This panel closes the rear of an eight-sided floor robot, covering the rear face and both 45-degree corner faces beside it. The rear face is 308 mm wide and each corner face 105 mm; the panel spans 25 to 143 mm above the floor. Heights below are from the floor, widths from the centreline.

The base plate's underside is at 26.5 mm, with M5 threads at ±134 mm, 12 mm in from the rear face. An upper band lies against the panel's inside, with M5 nuts at 132 mm: two at ±81 mm and one in the middle of each corner face. At its far edge each corner face meets a side panel, also 1.5 mm thick; both sheets stop 0.4 mm short of the inside corner. A battery 150 mm wide, between 33 and 109 mm high, must slide out to the rear. Its hatch, 239 mm wide and reaching from 32.5 to 113.5 mm, is held at ±134 mm, 47 and 99 mm high, from outside. Expect knocks and dust indoors; 200 are needed a year.

One sheet can cover all three faces, so there are no joints at the rear corners. I use 1.5 mm 5052 aluminium, laser-cut, folded by 45 degrees at each side and powder coated. At 200 a year a press tool is not worth making.

The opening is 244 mm wide and reaches up to 115 mm. That passes the battery and takes the hatch's 239 mm body with 2.5 mm to spare at each side. It is open at the bottom, and a strip 28 mm high stays above it to carry the two upper screws.

Four 6.4 mm holes take clinch nuts for the hatch, because nobody can hold a nut behind the panel once it is fitted. Two feet, 24 mm wide, fold in under the base, each between the opening and a relief slot, so the bends do not tear the face. Holes for the band and base screws are 6.5 mm for M5, which takes up the scatter of the folds.

The model, in FreeCAD:

```python
"""Rear skirt: x runs from the centreline, y up from the floor, z inward from the rear face."""

from math import radians, sqrt, tan

import FreeCAD as App
import Part
from FreeCAD import Vector

HALF, CORNER = 228, 74
SKIN = 1.5
SKIN_BEND = 1.5
SKIRT_SEAM = 0.4
SKIRT_LOW = 25
SKIRT_TOP = 143
SKIRT_SCREW_Z = 132
SKIRT_SCREWS = [(-81, 81), (0,), (-91, 91), (0,)] * 2  # along each of the eight faces, from the front
FOOT_L = 15
FOOT_HOLE = 9
END_FOOT = (134, 24)
WIDE = {3: 4, 4: 5.5, 5: 6.5}  # holes that take up the scatter of bends, welds and printing
CLINCH_HOLE = 6.4
PAN_Z = 73
PAN_SCREW = (134, 26)
HATCH = (244, 115)

X, Z = Vector(1, 0, 0), Vector(0, 0, 1)


def side_half(k, inset=0):
    """Half the length of the body's k-th face, counted from the front."""
    return (CORNER / sqrt(2) if k % 2 else HALF - CORNER) - inset * tan(radians(22.5))


PAN_SCREWS = [(i * PAN_SCREW[0], PAN_Z + j * PAN_SCREW[1]) for i in (-1, 1) for j in (-1, 1)]


def holes(d, places):
    """Cutters for holes through a sheet that lies on the XY plane."""
    return [Part.makeCylinder(d / 2, SKIN + 1, Vector(x, y, -0.5)) for x, y in places]


def edge(x, y, heading):
    """A sheet's edge: x along it, y out of the sheet."""
    return App.Placement(Vector(x, y, 0), App.Rotation(Z, heading))


def flange(root, thick, radius, angle, span, sheet):
    """Folds a flat sheet up from an edge, with the bend between them."""
    centre = Vector(0, 0, thick + radius)
    low, high = span
    section = Part.Face(Part.makePolygon([
        Vector(low, 0, 0), Vector(high, 0, 0), Vector(high, 0, thick), Vector(low, 0, thick), Vector(low, 0, 0),
    ]))
    bend = section.revolve(centre, X, angle)
    return bend.fuse(sheet.rotated(centre, X, angle)).transformed(root.toMatrix())


def relief(x, width):
    """Cutter for the room around a foot; the hatch opens the side towards the centreline."""
    root, z = SKIRT_LOW + SKIN + SKIN_BEND, -0.5
    inner, near, far = x - width / 2 - 2, x + width / 2, x + width / 2 + 2
    start, end = Vector(far, root + 1.5, z), Vector(near, root + 1.5, z)
    arc = Part.Arc(start, Vector(near + 1, root + 2.5, z), end).toShape()
    points = [end, Vector(near, root, z), Vector(inner, root, z), Vector(inner, root - 5, z), Vector(far, root - 5, z), start]
    lines = [Part.LineSegment(a, b).toShape() for a, b in zip(points, points[1:])]
    return Part.Face(Part.Wire([arc] + lines)).extrude(Vector(0, 0, SKIN + 1))


def foot(x, width):
    """A skirt's flange under the base, between two reliefs."""
    tab = Part.makeBox(width, FOOT_L, SKIN, Vector(-width / 2, 0, 0))
    corners = [e for e in tab.Edges if e.BoundBox.ZLength > SKIN / 2 and e.CenterOfMass.y > FOOT_L / 2]
    tab = tab.makeFillet(3, corners).cut(holes(WIDE[5], [(0, FOOT_HOLE)]))
    root = edge(x, SKIRT_LOW + SKIN + SKIN_BEND, 180)
    return flange(root, SKIN, SKIN_BEND, 90, (-width / 2, width / 2), tab)


def end_skirt():
    """The front or rear face with its two corner faces."""
    setback = (SKIN + SKIN_BEND) * tan(radians(22.5))
    half, wing = side_half(0) - setback, side_half(1) + side_half(1, SKIN) - setback - SKIRT_SEAM
    height = SKIRT_TOP - SKIRT_LOW

    hatch = Part.makeBox(HATCH[0], HATCH[1], SKIN + 1, Vector(-HATCH[0] / 2, 0, -0.5))
    hatch = hatch.makeFillet(2, [e for e in hatch.Edges if e.BoundBox.ZLength > SKIN / 2])
    room = relief(*END_FOOT)

    face = Part.makeBox(2 * half, height, SKIN, Vector(-half, SKIRT_LOW, 0))
    face = face.cut(hatch).cut(room).cut(room.mirror(Vector(), X))
    face = face.cut(holes(WIDE[5], [(x, SKIRT_SCREW_Z) for x in SKIRT_SCREWS[0]]) + holes(CLINCH_HOLE, PAN_SCREWS))

    folds = []
    for side in (-1, 1):
        span = sorted((-side * SKIRT_LOW, -side * SKIRT_TOP))
        corner = Part.makeBox(height, wing, SKIN, Vector(span[0], 0, 0))
        corner = corner.cut(holes(WIDE[5], [(-side * SKIRT_SCREW_Z, side_half(1) - setback)]))
        folds.append(flange(edge(side * half, 0, -90 * side), SKIN, SKIN_BEND, 45, span, corner))
        folds.append(foot(side * END_FOOT[0], END_FOOT[1]))
    return face.multiFuse(folds).removeSplitter()


result = end_skirt()
Part.show(result)
```
